The white corner covers of a robot's base leave a gap in the middle of each flat side. Design the piece that closes it at the front, right and left; one design for all three, 90 a year.

Datum: the middle of the side, z = 0 at the covers' lower edge. The covers end at x = ±50.5, and their faces lie 0.4 mm behind the seat. The seat is the flat edge of two plates, ±50 mm wide, with M3 threads at z = 48 (x = ±42) and z = 214 (x = 0 and ±42). The covers stop at z = 221, where an open gap begins. On the right and left a wheel hub, 26 mm in diameter, turns at 72 mm from the middle, z = 27, and passes straight through this layer. The cover on that side is cut away round it, from the cover's end outward and up to z = 102.

It gets kicked and wiped with disinfectant. It should contrast with the white.

It is a flat cover, so a flat sheet: 3 mm black ABS, routed in one set-up with its holes, and nothing to bend. A laser would melt the edges of ABS and give off hydrogen cyanide.

The width is the one size to settle. The piece must overlap the covers' edges at ±50.5 mm, and the hub's near side is at 72 - 13 = 59 mm. At 114 mm wide it overlaps by 6.5 mm on each side and clears the hub by 2 mm. Beside the hub, up to z = 102, there is no cover to overlap, and the edge stands free, 7 mm beyond the seat. It runs the full 221 mm, level with the covers.

Five screws hold it, three along the top, where the edge borders the open gap and would show any bow. The holes are 3.8 mm for M3, so small errors between the two plates don't matter. All three seats have the same threads, so one piece serves them. The corners have a 1 mm radius, so they don't catch a cloth.

The part in build123d (millimetres):

```python
"""Base strip, lying flat: y is the brief's z, from the lower edge, and z = 0 is the face on the seat. The heights below are above the floor; the lower edge is at SKIRT_Z."""

from build123d import *

SKIN_T = 3
SKIN_HOLE = 3.8
STRIP_W = 114
STRIP_SCREW_X = 42
PLATE_T = 8
SKIRT_Z = 58
FLOOR_Z = 102
DECK_Z = 268
GAP_H = 48
TOP_Z = 1025
GAP_Z = DECK_Z + PLATE_T + SKIN_T
COLUMN_Z = GAP_Z + GAP_H
FOOT_Z = COLUMN_Z + SKIN_T
FLOOR_ROW, DECK_ROW, FOOT_ROW, TOP_ROW = (z + PLATE_T / 2 for z in (FLOOR_Z, DECK_Z, FOOT_Z, TOP_Z))  # heights of the skin screws
BASE_STRIP_SCREWS = [(0, DECK_ROW), *[(s * STRIP_SCREW_X, z) for s in (-1, 1) for z in (FLOOR_ROW, DECK_ROW)]]
bottom = SKIRT_Z
top = GAP_Z
holes = [(SKIN_HOLE, BASE_STRIP_SCREWS)]
vents = ()

with BuildPart() as sheet:
    with BuildSketch():
        RectangleRounded(STRIP_W, top - bottom, 1, align=(Align.CENTER, Align.MIN))
        for d, points in holes:
            with Locations(*[(x, z - bottom) for x, z in points]):
                Circle(d / 2, mode=Mode.SUBTRACT)
        for length, z in vents:
            with Locations((0, z - bottom)):
                SlotOverall(length, 4.5, mode=Mode.SUBTRACT)
    extrude(amount=SKIN_T)

result = sheet.part
```
